This part is one side of a stage light's housing and meets the other side in the upright plane through the beam axis; ideally one part serves both. Positions are back from the front plate's face, then across and up from the axis, in mm. It surrounds a 195 mm front plate and holds a lamp unit at 21.3 back (M4 at 86, ±28), a chassis plate at 83.3 (M3 at 66, ±26) and a 160 mm rear panel at 186 (M3 at 30, ±68). An M8 hexagon rivet nut, 11 across flats, sits on the tilt axis at 113 back, 104 across, and carries 170 N. A 3 mm safety link turns on an M5 screw at 179 back, 88.5 up, and may pull 2.9 kN. A gel frame sits ahead of the front plate, behind a lip on each side. Air enters at the rear, passes the chassis plate's fan and must leave around the fins, 21 to 55 back. 40,000 sides are needed a year.

So many seats, bosses and vents in one wall call for pressure die casting, in A380 with a 2 mm wall. The die parts on the seam and opens along x, so vents, grooves and the nut's hexagon hole all run that way, with draft.

To make one casting serve both sides, I give the upper seam clearance holes with screw pockets, and the lower seam threads. Turned over about the beam, each half meets its twin's opposite. A pip above and a socket below locate them. The price is an empty link slot at the bottom.

Lugs carry the three inner units; they are 6 mm thick for M4 and 5 mm for M3. A bulkhead, 1.4 mm thick at the seam and thicker outward for draft, ends 1 mm ahead of the chassis plate at the seam and 0.1 mm at the plate's sides, and keeps nearly all exhaust out of the intake. The pivot pad is 3 mm thick. Round the link's screw, a solid boss is tied by a web to the seam screw's boss and by a thicker rim to the rear lug, to spread the pull. After drilling and tapping it is powder coated, with threads, seats, the nut's hole, the link slot, pip and socket masked: the pip has only 0.05 mm of room all round, less than one coat.

CAD program (CadQuery, mm):

```python
"""Half shell. One casting for both sides: turned over about the beam, its screw pockets and pip meet its twin's threads and socket."""

import math
import cadquery as cq

WALL = 2
RIM_R, REAR_R, BORE_R = 102.5, 92, 99
FRONT_Y, CONE_Y, REAR_Y = -3, (49, 83), 188
REAR_ROUND, END_DRAFT = 6, 0.7
BAND_ANGLE, BAND_R = 24, (104.5, 95)
SPINE_Z, SPINE_X, SPINE_Y, SPINE_SLOPE, SPINE_FLARE, SPINE_DRAFT = 108, 29, 62, 19, 18, 2
CHEEK_R, CHEEK_Z, NECK_Z, CHEEK_Y, CHEEK_DRAFT = (108, 103), 40.5, 22, (-13.5, 72, 92), 8
PANEL_DEPTH, PANEL_DRAFT, PANEL_OUTLINE = 2, 25, [(-20, 25.5), (66, 29.5), (92, 5)]
GRIP_Y, GRIP_Z, GRIP_PITCH, GRIP_SIZE, GRIP_SLANT, GRIP_DEPTH = 16.5, 35.2, 10.5, (12, 3.5), 36, 0.8
CHEEK_SLOT_Y, CHEEK_SLOT_W, CHEEK_SLOT_PITCH = (45, 78), 5.5, 9.5
GROOVE_W, GROOVE_DEPTH = 5.5, 0.8
FRONT_GROOVES, FRONT_GROOVE_Y = [31 + 7.6 * k for k in range(5)], (5, 46)
REAR_GROOVES, REAR_GROOVE_Y = [27 + 8.3 * k for k in range(5)], (103, 177)
VENT_W, VENT_FROM, VENT_TO, VENT_BLUNT = 4.7, (27.5, 27.5, 23.5, 23.5, 23.5), 41, 1.4
PIVOT_Y, PAD_X, PAD_SIZE, PAD_DRAFT, PAD_WALL = 113, 104, (52, 48), 8, 3
NUT_AF = 11
SEAM_SCREWS = [(54, 97.5), (160, 90.5)]  # y, z
BOSS_D, HEAD_ROOM_D, SEAM_FLOOR, SEAM_TAP = 8, 8.8, 4, 10
PIP_Z, PIP_D, PIP_H = 104, 3, 2.5
CORE_LUG, DECK_LUG, REAR_LUG, LUG_W, LUG_T = (86, 28), (66, 26), (30, 68), 9, (6, 5)  # x, z; thick for M4 and M3
BULKHEAD_T, BULKHEAD_LAP = 1.4, 5
GATE_R, GATE_W = 82, 76
M4_CLEAR = 4.5
M5_CLEAR = 5.5
EYE_PIN = (179, 88.5)
EYE_T = 3
EYE_ENDS = (8, 12)
EYE_FLOOR, EYE_ROOM_D, EYE_BOSS_D, EYE_TAP = 8, 9.4, 10, 11
EYE_WEB_Z, EYE_RIM_T = 90.5, 4.5
SHEET = 1
POST_H = 15
LED_BOARD_T = 0.8
SINK_BASE = 4.5
FIN_H = 34
DECK_SIZE = (150, 124)
DECK_R = 46
FAN_T = 25
REAR_D = 160


def sin(a):
    return math.sin(math.radians(a))


def cos(a):
    return math.cos(math.radians(a))


def tan(a):
    return math.tan(math.radians(a))


def polar(r, a):
    return r * cos(a), r * sin(a)


LED_BOARD_Y = SHEET + POST_H
SINK_Y = LED_BOARD_Y + LED_BOARD_T
WING_Y = SINK_Y + SINK_BASE
FAN_Y = WING_Y + FIN_H + 3
DECK_Y = FAN_Y + FAN_T
PANEL_Y = REAR_Y - 2
LUGS = [(CORE_LUG, WING_Y, LUG_T[0], 4), (DECK_LUG, DECK_Y, -LUG_T[1], 3), (REAR_LUG, PANEL_Y, -LUG_T[1], 3)]  # place, seat, way to its back, thread


def rounded(center, width, height, radius):
    return cq.Sketch().push([center]).rect(width, height).reset().vertices().fillet(radius).reset()


def peg(sketch, start, end, draft):
    """The sketch (y, z) stands at x = start, and narrows by its draft on the way to x = end."""
    solid = cq.Workplane("YZ", origin=(start, 0, 0)).placeSketch(sketch).extrude(abs(end - start), taper=draft)
    return solid if end > start else solid.mirror("YZ", (start, 0, 0))


def between(front, rear):
    """The room between two end faces that lean in along x, the way the die opens."""
    lean = 120 * tan(END_DRAFT)
    return (
        cq.Workplane("XY", origin=(0, 0, -120))
        .polyline([(0, rear), (0, front), (120, front + lean), (120, rear - lean)])
        .close()
        .extrude(240)
    )


def drum(front_r, rear_r, inset, angle):
    """Front drum, cone and rear drum, turned from the seam toward +x."""
    front, rear, end = front_r - inset, rear_r - inset, REAR_Y + 0.5 - inset
    outline = (
        cq.Sketch()
        .polygon([(0, FRONT_Y - 1), (front, FRONT_Y - 1), (front, CONE_Y[0]), (rear, CONE_Y[1]),
                  (rear, end), (0, end), (0, FRONT_Y - 1)])
        .vertices(cq.selectors.NearestToPointSelector((rear, end, 0)))
        .fillet(REAR_ROUND - inset)
        .reset()
        .vertices(cq.selectors.NearestToPointSelector((front, CONE_Y[0], 0)))
        .fillet(8)
        .reset()
    )
    return cq.Workplane("ZY").placeSketch(outline).revolve(angle, (0, 0, 0), (0, 1, 0))


def spine(inset):
    top, flank, tail = SPINE_Z - inset, SPINE_X - inset, SPINE_Y + 22 / tan(SPINE_SLOPE)
    side = cq.Sketch().polygon([(-10, 70), (tail, 70), (tail, top - 22), (SPINE_Y, top), (-10, top), (-10, 70)])
    return (
        cq.Workplane("XZ", origin=(0, 150, 0))
        .polyline([(0, 70), (flank + (top - 70) * tan(SPINE_FLARE), 70), (flank, top), (0, top)])
        .close()
        .extrude(300)
        .intersect(peg(side, 0, 45, SPINE_DRAFT))
    )


def cheek_cone(inset, front=CHEEK_Y[0]):
    return (
        cq.Workplane("XY")
        .polyline([(0, front - 3), (CHEEK_R[0] - inset, front), (CHEEK_R[1] - inset, CHEEK_Y[2]),
                   (CHEEK_R[1] - inset, PIVOT_Y), (0, PIVOT_Y)])
        .close()
        .revolve(360, (0, 0, 0), (0, 1, 0))
    )


def both_sides(half, grow):
    points = [cq.Vector(y, -z, 0) for y, z in half] + [cq.Vector(y, z, 0) for y, z in half[::-1]]
    return cq.Sketch().face(cq.Wire.makePolygon(points, close=True).offset2D(grow, "intersection")[0])


def cheek(inset):
    """The raised side of the can with its sunken panel; it runs on forward as the gel frame lip."""
    outline = [(-25, CHEEK_Z), (CHEEK_Y[1], CHEEK_Z), (CHEEK_Y[2], NECK_Z), (PIVOT_Y - 8, NECK_Z - 2)]
    panel = peg(both_sides(PANEL_OUTLINE, 10 * tan(PANEL_DRAFT) + inset), 110, 94, PANEL_DRAFT).cut(
        cheek_cone(inset + PANEL_DEPTH, CHEEK_Y[0] - 1)
    )
    return (
        peg(both_sides(outline, 23 * tan(CHEEK_DRAFT) - inset), 75, 110, CHEEK_DRAFT)
        .intersect(cheek_cone(inset, CHEEK_Y[0] + inset))
        .cut(panel)
    )


def can_form(inset):
    """Half of the can's outside (inset 0), or of the room inside it (inset WALL)."""
    pad = rounded((PIVOT_Y, 0), PAD_SIZE[0] - 2 * inset, PAD_SIZE[1] - 2 * inset, 7 - inset)
    form = (
        drum(*BAND_R, inset, BAND_ANGLE - inset * 0.6)
        .union(spine(inset))
        .mirror("XY", union=True)
        .union(drum(RIM_R, REAR_R, inset, 180))
        .union(peg(pad, PAD_X - 22, PAD_X - (inset and PAD_WALL), PAD_DRAFT))
    )
    if inset:
        form = form.union(cheek(inset))
    form = form.intersect(between(FRONT_Y + inset, REAR_Y - inset))
    if not inset:
        form = form.union(cheek(0))
    return form


def groove(radius, angle, span):
    # A shallow groove along the drum; its flank on the side of the cheek runs out the way the die opens
    x, z = polar(radius - GROOVE_DEPTH / 2, angle)
    floor, edge = radius - GROOVE_DEPTH, GROOVE_W / 2 - 0.3
    outline = rounded((sum(span) / 2, z + 0.1), span[1] - span[0], GROOVE_W * cos(angle) + GROOVE_DEPTH * sin(angle) + 0.5, 1.4)
    return (
        cq.Workplane(cq.Plane((0, 0, 0), (cos(angle), 0, sin(angle)), (0, -1, 0)))
        .polyline([(floor, -9), (floor + 4, -9), (floor + 4, edge + 1), (floor, edge)])
        .close()
        .extrude(-REAR_Y)
        .intersect(peg(outline, x + 6, x - 6, 2))
    )


def vent(k, side=0):
    """The slot at the rear end of a front groove, open along x. Cavity (side 1) and core (-1) share the steepest, which blunts its edges."""
    x, z = polar(RIM_R - 1.5, FRONT_GROOVES[k])
    width = VENT_W * cos(FRONT_GROOVES[k]) + 0.3 + VENT_BLUNT * abs(side)
    slot = (
        cq.Sketch()
        .push([((VENT_FROM[k] + VENT_TO) / 2, z + VENT_BLUNT * side)])
        .slot(VENT_TO - VENT_FROM[k] - width, width)
    )
    return peg(slot, x + 6 * side, x - 2 * side, 1.5) if side else peg(slot, x + 6, x - 7, 1.5)


def at_seam_screws(side, d, reach, screws=SEAM_SCREWS):
    """A round of d at the upper (side 1) or lower seam screws, drawn out toward the outside by reach (front, rear)."""
    rounds = cq.Sketch()
    for (y, z), more in zip(screws, reach):
        rounds = rounds.push([(y, side * (z + more / 2))])
        rounds = rounds.slot(more, d, 90) if more else rounds.circle(d / 2)
    return rounds


def shell_outside():
    """What the die's cavity half forms: grooves, vents, cheek slots, grips and the rivet nut's hole."""
    nut = [polar((NUT_AF / 2 + 0.14) / cos(30), 60 * k) for k in (0, 1, 2, 3, 4, 5, 0)]
    slots = (
        cq.Sketch()
        .push([(sum(CHEEK_SLOT_Y) / 2, CHEEK_SLOT_PITCH * (k - 1.5)) for k in range(4)])
        .slot(CHEEK_SLOT_Y[1] - CHEEK_SLOT_Y[0] - CHEEK_SLOT_W, CHEEK_SLOT_W)
        .reset()
        .polygon([(PIVOT_Y + y, z) for y, z in nut])
    )
    dents = (
        cq.Sketch()
        .push([(GRIP_Y + GRIP_PITCH * k, GRIP_Z) for k in range(5)])
        .slot(GRIP_SIZE[0] - GRIP_SIZE[1], GRIP_SIZE[1], GRIP_SLANT)
    )
    grips = peg(dents, 106, 94, 2).cut(cheek_cone(GRIP_DEPTH))
    grooves = [*(groove(RIM_R, a, FRONT_GROOVE_Y) for a in FRONT_GROOVES), *(groove(REAR_R, a, REAR_GROOVE_Y) for a in REAR_GROOVES)]

    # a land on the rear rim, where the gate is trimmed off
    land = cq.Sketch().circle(GATE_R).push([(0, REAR_R / 2)]).rect(GATE_W, REAR_R, mode="i")
    outside = can_form(0).union(cq.Workplane("ZX", origin=(0, REAR_Y, 0)).placeSketch(land).extrude(-WALL))

    for cuts in ([*grooves, grips], [*map(vent, range(4)), vent(4, 1)]):
        tools = [cut.val() for cut in cuts]
        tools += [tool.mirror("XY") for tool in tools]
        outside = cq.Workplane(obj=outside.val().cut(*tools).clean())
    outside = outside.cut(peg(slots, PAD_X + 1, PAD_X - 8, 2))

    # Pockets and holes for the upper seam screws
    outside = outside.cut(peg(at_seam_screws(1, HEAD_ROOM_D + 1.6, (0, 12)), SEAM_FLOOR + 46, SEAM_FLOOR, 1)).cut(
        peg(at_seam_screws(1, M4_CLEAR + 0.3, (0, 0)), SEAM_FLOOR + 1, -1, 2)
    )
    # The same for the safety eye's screw
    seat = EYE_T / 2 + EYE_FLOOR
    return outside.cut(peg(at_seam_screws(1, EYE_ROOM_D + 1.6, [12], [EYE_PIN]), seat + 46, seat, 1)).cut(
        peg(at_seam_screws(1, M5_CLEAR + 0.4, [0], [EYE_PIN]), seat + 1, -1, 1.5)
    )


def lugs(x, z, seat, back):
    """Two lugs with a flat seat at y = seat and a drafted back; they run out along x into the wall."""
    return (
        cq.Workplane("YZ", origin=(x - LUG_W / 2, seat + back / 2, z))
        .rect(abs(back), LUG_W)
        .workplane(offset=40 + LUG_W / 2)
        .center(math.copysign(0.5, back), 0)
        .rect(abs(back) + 1, LUG_W + 2)
        .loft(ruled=True)
        .mirror("XY", (0, 0, 0), union=True)
    )


def bulkhead():
    # A wall across the can, which the chassis plate shuts: air comes in at the rear panel and leaves by the front slots
    (x, z), slope = [s / 2 - BULKHEAD_LAP for s in DECK_SIZE], tan(END_DRAFT)
    rear = DECK_Y - 0.1 - DECK_SIZE[0] / 2 * slope
    window = (
        cq.Sketch()
        .polygon([(0, z + 0.5), (0, -z - 0.5), (x, 1 - z), (x, z - 1), (0, z + 0.5)])
        .vertices(">X")
        .fillet(DECK_R - BULKHEAD_LAP)
        .reset()
    )
    return (
        cq.Workplane("XY", origin=(0, 0, -120))
        .polyline([(0, rear), (0, rear - BULKHEAD_T), (120, rear - BULKHEAD_T - 120 * slope), (120, rear + 120 * slope)])
        .close()
        .extrude(240)
        .cut(cq.Workplane("XZ").placeSketch(window).extrude(-REAR_Y))
    )


def pip(side):
    # The pip at the upper seam (side 1), and the socket at the lower that takes the other half's
    root = cq.Sketch().push([(SEAM_SCREWS[0][0], side * PIP_Z)]).circle(PIP_D / 2 if side > 0 else PIP_D / 2 + 0.05)
    return peg(root, 0, -PIP_H if side > 0 else PIP_H + 0.5, 4)


def eye_boss(d):
    # A boss of d round the safety eye's screw fills the rear corner; a web ties it to the seam screw's boss, and a thicker rim to the rear lug
    (y, z), grow = EYE_PIN, 60 * tan(1)
    boss = (
        rounded((y - d / 2 - grow + 15, z - d / 2 - grow + 15), 30, 30, d / 2 + grow)
        .push([(SEAM_SCREWS[1][0] + 10, EYE_WEB_Z - grow + 10), (REAR_Y - EYE_RIM_T - grow + 10, REAR_LUG[1] + 10)])
        .rect(20, 20)
        .reset()
        .clean()
    )
    return peg(boss, 60, 0, 1)


def eye_slot():
    # Half of the slot in the seam, in which the safety eye can turn toward the pull; the lower slot stays empty
    slot = rounded(tuple(c - EYE_ENDS[0] - 1.5 + 15 for c in EYE_PIN), 30, 30, 2)
    return peg(slot, 0, EYE_T / 2, 3)


def shell_room():
    # What the die's core half forms: gel frame slot, bores, bulkhead, lugs, seam bosses and the safety eye's slot
    gel_slot = cheek(WALL).intersect(
        cq.Workplane("XY", origin=(0, 0, -50))
        .polyline([(0, -20), (110, -20), (110, FRONT_Y + 0.8), (0, FRONT_Y + 4)])
        .close()
        .extrude(100)
    )
    bores = (
        cq.Workplane("ZY")
        .polyline([(0, -60), (BORE_R, -60), (BORE_R, 5), (REAR_D / 2 + 0.6, 5), (REAR_D / 2 + 0.6, REAR_Y + 50), (0, REAR_Y + 50)])
        .close()
        .revolve(180, (0, 0, 0), (0, 1, 0))
    )
    room = (
        can_form(WALL)
        .union(gel_slot)
        .union(vent(4, -1))
        .union(vent(4, -1).mirror("XY"))
        .cut(eye_boss(EYE_ROOM_D + 2 * WALL))
        .cut(eye_boss(EYE_BOSS_D).mirror("XY"))
        .union(bores)
    )
    for place, seat, back, _ in LUGS:
        room = room.cut(lugs(*place, seat, back))
    for side, d in ((1, HEAD_ROOM_D + 2 * WALL), (-1, BOSS_D)):
        room = room.cut(peg(at_seam_screws(side, d + 1.7, (12, 12)), 50, 0, 1))
    return room.cut(bulkhead()).union(eye_slot()).union(eye_slot().mirror("XY"))


shell = shell_outside().cut(shell_room())

for (x, z), seat, back, d in LUGS:
    shell = shell.cut(
        cq.Workplane("XZ", origin=(0, seat + back / 2 + abs(back) / 2 + 1, 0))
        .pushPoints([(x, z), (x, -z)])
        .circle(d / 2)
        .extrude(abs(back) + 2)
    )
seam_taps = [(y, -z) for y, z in SEAM_SCREWS]
shell = shell.cut(cq.Workplane("YZ").pushPoints(seam_taps).circle(2).extrude(SEAM_TAP))  # M4
shell = shell.cut(cq.Workplane("YZ").pushPoints(seam_taps).circle(1.65).extrude(SEAM_TAP + 2.5))
eye_tap = (EYE_T / 2, EYE_PIN[0], -EYE_PIN[1])
shell = shell.cut(cq.Workplane("YZ", origin=eye_tap).circle(2.5).extrude(EYE_TAP))  # M5
shell = shell.cut(cq.Workplane("YZ", origin=eye_tap).circle(2.1).extrude(EYE_TAP + 2.5))

result = shell.cut(pip(-1)).union(pip(1))
```
